- Housing of a robot's hollow wrist. It tilts in a fork and carries the turning tool flange.
- Datum: bend axis (y) crosses tool axis (x) at the origin; z up.
- Fork faces at y = ±58; on the right a 91 mm boss reaches in to y = −42.
- Right: reducer output at y = −36, 14 mm pilot, six M5 on 28. Peak 56 N m.
- Left: trunnion with 40 mm spigot, four M3 on 47.
- Front: flange bearing, 100 mm outside, from x = 68; a cap clamps it with four M5 at y, z = ±43. Behind it a 90 mm gear wheel and a 55 mm hub turn.
- Pinion shaft along y at x = 51.3, z = −33: bearing 22 × 11 at y = −50, bearing 16 × 5 at y = 37.5.
- Idler pin, 8 mm, at x = 27.3, z = −17.6. Gears run at y = 43.5 to 50.5: 33 mm on the pin, 28 mm on the pinion shaft. A 5 mm cover lies over them from y = 51, with two M3 of its own at x = 50.1, z = −12.6 and x = 32.3, z = −40.4.
- Rear: the bracket of the hoses' rotary union, on two M4 at y = ±8, z = 42 in the face at x = 33.
- Seals: 63 mm outside, 5 wide, round the hub from x = 34.5; a 40 × 7 mm cap behind the trunnion from y = 30.
- Hoses pass along x. Grease inside, IP54 outside. 1,500 a year.

Two axes cross here, and the gears between them need centres true to 0.03 mm. One A356 casting, bored in three set-ups, holds them. It is cast face down without a core, because the hollow widens to the rear, from 48 to 52 mm, and the cheeks are open between.

The head is 112 mm wide, which leaves 2 mm to the fork on each side. Two cheeks reach back to the bend axis. The right one takes the reducer on a web of 6 mm; its screws go in from the hollow. The left one is about 25 mm thick, because the spur gears lie in pockets in its outer face.

The trunnion's register, idler hole, pinion bore and reducer pilot are all cut from the left in one set-up, so no turning of the casting adds to their error. The front steps down from 100 mm for the bearing to 58 mm round the hub.

The pinion's larger bearing goes in from the right, where a threaded M24 bore takes a plug that clamps it. Each grease room has an inlet and an outlet.

The model, in FreeCAD:

```python
"""Wrist body."""

import math
import FreeCAD as App
import Part
from FreeCAD import Vector

CENTRE = (0, 0)
METRIC = {3: (0.5, 2.5), 4: (0.7, 3.3), 5: (0.8, 4.2), 8: (1.25, 6.8), 24: (1, 23)}  # pitch and core; M24 has the fine pitch
STOCK = 3  # left on cast faces that are machined
POINT = math.tan(math.radians(20))  # a 140 degree drill point
PAD_CORNER = 10
GREASE_THREAD = 7


def polar(r, angle, at=CENTRE):
    return at[0] + r * math.cos(math.radians(angle)), at[1] + r * math.sin(math.radians(angle))


def swung(angle, u, v, at=CENTRE):
    return polar(v, angle + 90, polar(u, angle, at))


def ring(count, circle, start=0):
    return [polar(circle / 2, start + 360 * k / count) for k in range(count)]


def grid(xs, ys):
    return [(x, y) for x in xs for y in ys]


OUTPUT_PILOT = 14
BEND_OUTPUT = -36
BEND_BOSS = -42
BEND_BOSS_D = 91
WRIST_HALF, WRIST_CORNER, WRIST_REAR, HUB_REAR, WRIST_FACE, CHEEK_INNER, CHEEK_R, WRIST_BORE = 56, 14, 45, 33, 78, 26, 29, 50
TURN_MODULE = 1
TURN_TEETH = (34, 31, 26)
GEAR_FLOOR = 43
GEAR_COVER = 51
HYPOID_OFFSET = 33
HYPOID_WHEEL = 90
IDLER_REACH = TURN_MODULE * (TURN_TEETH[0] + TURN_TEETH[1]) / 2
PINION_REACH = IDLER_REACH + TURN_MODULE * (TURN_TEETH[1] + TURN_TEETH[2]) / 2
TRAIN = -math.degrees(math.asin(HYPOID_OFFSET / PINION_REACH))
IDLER = polar(IDLER_REACH, TRAIN)
TURN_SHAFT = polar(PINION_REACH, TRAIN)
GEAR_COVER_SCREWS = [swung(TRAIN, 49, v) for v in (-16.5, 16.5)]
FLANGE_BEARING, FLANGE_BEARING_FROM, GEAR_ROOM, SEAL_LIP = (70, 100, 13), 68, 55, 1.5  # RB7013
SHAFT_BEARING = (8, 16, 5)
INPUT_BEARING = (8, 22, 11)
THRUST_FROM = -50
PLUG_SIZE = (24, 5)
BEND_OUT_SCREWS = ring(6, 28, TRAIN + 30)
SCREW_WAY = 38
END_CAP_FROM = 30
WRIST_GREASE = [("-Y", (62, 0), -55.5, 13), ("+Z", (61, 16), 55.5, 17.5), ("-Z", (56, 37), -55, 11), ("+Z", (7, 41.5), 30.5, 17)]  # side, place, face, depth
SPUR_INLET = (55, -46)
TRUNNION_PILOT = 40
TRUNNION_CIRCLE = 47
TRUNNION_SCREWS = ring(4, TRUNNION_CIRCLE, TRAIN + 45)
CAP_SCREWS = grid((-43, 43), (-43, 43))
UNION_SCREWS = grid((-8, 8), (42,))
WAYS = {"X": Vector(1, 0, 0), "Y": Vector(0, 1, 0), "Z": Vector(0, 0, 1)}


def point(axis, at, level):
    u, v = at[0], at[1]
    if axis == "X":
        return Vector(level, u, v)
    if axis == "Y":
        return Vector(u, level, v)
    return Vector(u, v, level)


def outline(axis, corners, level, grow=0):
    """A wire through convex corners (u, v, radius), grown all round by so much."""
    ps = [Vector(u, v, 0) for u, v, _ in corners]
    arcs = []
    for before, here, after, (_, _, r) in zip(ps[-1:] + ps, ps, ps[1:] + ps[:1], corners):
        a, b = (before - here).normalize(), (after - here).normalize()
        half, inward = a.getAngle(b) / 2, (a + b).normalize()
        corner, r = here - inward * (grow / math.sin(half)), r + grow
        arc = (corner + a * (r / math.tan(half)), corner + inward * (r / math.sin(half) - r), corner + b * (r / math.tan(half)))
        arcs.append([point(axis, p, level) for p in arc])
    edges = []
    for arc, then in zip(arcs, arcs[1:] + arcs[:1]):
        edges += [Part.Arc(*arc).toShape(), Part.LineSegment(arc[2], then[0]).toShape()]
    return Part.Wire(edges)


def oblong(at, size, r):
    return [(at[0] + i * size[0] / 2, at[1] + j * size[1] / 2, r) for i, j in ((-1, -1), (1, -1), (1, 1), (-1, 1))]


def prism(axis, corners, start, end, draft=0):
    """An outline drawn along X, Y or Z from start to end, narrowing by its draft."""
    near = outline(axis, corners, start)
    if draft:
        far = outline(axis, corners, end, -abs(end - start) * math.tan(math.radians(draft)))
        return Part.makeLoft([near, far], True, True)
    return Part.Face(near).extrude(WAYS[axis] * (end - start))


def turned(profile, axis="Z", at=CENTRE):
    """A solid of revolution through (radius, level), about an axis parallel to X, Y or Z."""
    points = [point(axis, (at[0] + r, at[1]), level) for r, level in profile]
    face = Part.Face(Part.makePolygon(points + points[:1]))
    return face.revolve(point(axis, at, 0), WAYS[axis], 360)


def pad(side, at, size, floor, top):
    """An oblong cut, with corners of PAD_CORNER."""
    return [prism(side[1], oblong(at, size, PAD_CORNER), floor, top + int(side[0] + "1"))]


def seat(side, at, d, floor, top, lead=0):
    """A round cut; a lead-in marks a fit."""
    out, r = int(side[0] + "1"), d / 2
    mouth = [(r, top + out * 0.3)]
    if lead:
        mouth = [(r, top - out * lead), (r + lead + 0.3, top + out * 0.3)]
    return [turned([(0, floor), (r, floor)] + mouth + [(0, top + out * 0.3)], side[1], at)]


def hole_depths(d, depth, kind, passage):
    """The drill's diameter, and the depth to which it cuts that diameter."""
    if kind == "tap":
        pitch, core = METRIC[d]
        return core, passage or depth + 2 * pitch
    if kind == "ream":
        return d - (0.2 if d < 13 else 0.5), depth + 1
    return d, depth


def holes(side, places, d, top, depth, kind="drill", passage=0):
    out = int(side[0] + "1")
    drill, deep = hole_depths(d, depth, kind, passage)
    steps = [(0, -0.5), (d / 2, -0.5), (d / 2, depth)]
    if drill < d:
        steps += [(drill / 2, depth), (drill / 2, deep)]
    steps.append((0, deep if kind == "thread" else deep + POINT * drill / 2))
    return [turned([(r, top - out * down) for r, down in steps], side[1], at) for at in places]


def mark(side, at, top):
    """One of the two dots that stand side by side when an axis is at its zero"""
    return holes(side, [at], 3, top, 2)


WRIST_CUTS = [
    pad("+Y", (8, 0), (108, 140), GEAR_COVER, WRIST_HALF + 1),  # gear cover face
    seat("+Y", TURN_SHAFT, 42, GEAR_COVER, WRIST_HALF + 1),  # gear cover end
    seat("+Y", CENTRE, TRUNNION_PILOT, END_CAP_FROM, GEAR_COVER, 0.5),  # trunnion register
    seat("+Y", CENTRE, SCREW_WAY, CHEEK_INNER - 1, END_CAP_FROM),  # screw way
    seat("+Y", CENTRE, SCREW_WAY - 0.5, BEND_OUTPUT + 6, 1 - CHEEK_INNER),  # screw well
    seat("+Y", IDLER, TURN_MODULE * (TURN_TEETH[1] + 4), GEAR_FLOOR, GEAR_COVER),  # gear room
    seat("+Y", TURN_SHAFT, TURN_MODULE * (TURN_TEETH[2] + 4), GEAR_FLOOR, GEAR_COVER),  # gear room
    holes("+Y", [TURN_SHAFT], SHAFT_BEARING[1], GEAR_FLOOR, GEAR_FLOOR - THRUST_FROM - 9, "ream"),  # pinion way
    holes("+Y", [IDLER], SHAFT_BEARING[0], GEAR_FLOOR, 10, "ream"),  # idler pin
    holes("+Y", [CENTRE], OUTPUT_PILOT, BEND_OUTPUT + 6, 10, "ream"),  # reducer register
    holes("+Y", [SPUR_INLET], 3, GEAR_FLOOR, 5),  # grease passage
    holes("+Y", TRUNNION_SCREWS + GEAR_COVER_SCREWS, 3, GEAR_COVER, 10.5, "tap"),  # trunnion and cover screws
    seat("-Y", CENTRE, BEND_BOSS_D + 3, BEND_BOSS + 1.5, -WRIST_HALF - 1),  # room for the fork's boss
    seat("-Y", CENTRE, 76, BEND_OUTPUT, BEND_OUTPUT - 5),  # reducer face
    seat("-Y", TURN_SHAFT, METRIC[PLUG_SIZE[0]][1], THRUST_FROM + 2.5, -WRIST_HALF - 1),  # plug bore
    seat("-Y", TURN_SHAFT, INPUT_BEARING[1], THRUST_FROM + INPUT_BEARING[2], THRUST_FROM + 2.5, 0.1),  # thrust bearing seat
    holes("-Y", [TURN_SHAFT], PLUG_SIZE[0], -WRIST_HALF, WRIST_HALF + THRUST_FROM + 1.5, "thread"),  # plug thread
    holes("-Y", BEND_OUT_SCREWS, 5.5, BEND_OUTPUT, 7),  # reducer screws
    pad("+X", CENTRE, (140, 140), WRIST_FACE, WRIST_FACE + STOCK),  # cap face
    seat("+X", CENTRE, FLANGE_BEARING[1], FLANGE_BEARING_FROM, WRIST_FACE, 0.5),  # flange bearing register
    seat("+X", CENTRE, HYPOID_WHEEL + 1.5, GEAR_ROOM, FLANGE_BEARING_FROM),  # wheel room
    seat("+X", CENTRE, 66.5, HUB_REAR + 10, GEAR_ROOM),  # seal way
    seat("+X", CENTRE, 63, HUB_REAR + SEAL_LIP, HUB_REAR + 10, 0.5),  # rear seal seat
    seat("+X", CENTRE, 58, HUB_REAR - 1, HUB_REAR + SEAL_LIP),  # hub way
    holes("+X", CAP_SCREWS, 5, WRIST_FACE, 10.5, "tap"),  # cap screws
]
JIG_CUTS = [
    holes("-X", UNION_SCREWS, 4, HUB_REAR, 8, "tap"),  # union bracket screws
    mark("+Y", (WRIST_FACE - 12, 0), WRIST_HALF),
]
for side, at, face, depth in WRIST_GREASE:
    JIG_CUTS.append(holes(side, [at], 8, face + math.copysign(1, face), GREASE_THREAD + 1, "tap", depth + 1))  # grease port


def wrist_skin():
    """A square head with a hub and the pinion's housing behind it, and two cheeks that reach back to the bend axis."""
    face, low = WRIST_FACE + STOCK, 1.5 - WRIST_HALF
    right = [(face - 2, -36, 2), (face - 2, 36, 2), (-CHEEK_R, CHEEK_R - 1.5, CHEEK_R - 1), (-CHEEK_R, 1.5 - CHEEK_R, CHEEK_R - 1)]
    left = [(WRIST_REAR, low, 16), (face + 4, low - 1, 1), (face + 4, 36, 1), (-CHEEK_R - 1, CHEEK_R - 0.5, CHEEK_R), (-CHEEK_R - 1, -19, CHEEK_R - 0.5)]
    skin = prism("X", oblong(CENTRE, (2 * WRIST_HALF, 2 * WRIST_HALF), WRIST_CORNER), face, WRIST_REAR, 1.2)
    skin = skin.makeFillet(3, [e for e in skin.Edges if abs(e.CenterOfMass.x - WRIST_REAR) < 1e-3])
    pieces = []
    for cheek, inner, outer in ((left, CHEEK_INNER - 0.3, GEAR_COVER + 4), (right, 0.3 - CHEEK_INNER, BEND_OUTPUT - 4)):
        lean = math.copysign(2.2, outer)
        plan = Part.Face(Part.makePolygon([Vector(-35, inner + lean, -70), Vector(face, inner, -70), Vector(face, outer, -70),
                                           Vector(-35, outer - lean, -70), Vector(-35, inner + lean, -70)]))
        pieces.append(plan.extrude(Vector(0, 0, 140)).common(prism("Y", cheek, -70, 70)))
    pieces.append(turned([(0, 1 - WRIST_HALF), (16, 2 - WRIST_HALF), (16, CHEEK_INNER + 4), (0, CHEEK_INNER + 4)], "Y", TURN_SHAFT))
    pieces.append(turned([(0, HUB_REAR), (37, HUB_REAR), (38, WRIST_REAR + 1), (0, WRIST_REAR + 1)], "X"))
    pieces.append(prism("X", oblong((0, 38), (30, 24), 5), WRIST_REAR + 1, HUB_REAR, 2))
    for piece in pieces:
        skin = skin.fuse(piece).removeSplitter()
    bore = turned([(0, HUB_REAR - 1), (WRIST_BORE / 2 + 1, HUB_REAR - 1), (WRIST_BORE / 2 - 1, face + 1), (0, face + 1)], "X")
    return skin.cut(bore).removeSplitter()


result = wrist_skin()
for tools in WRIST_CUTS + JIG_CUTS:
    result = result.cut(tools)
Part.show(result)
```
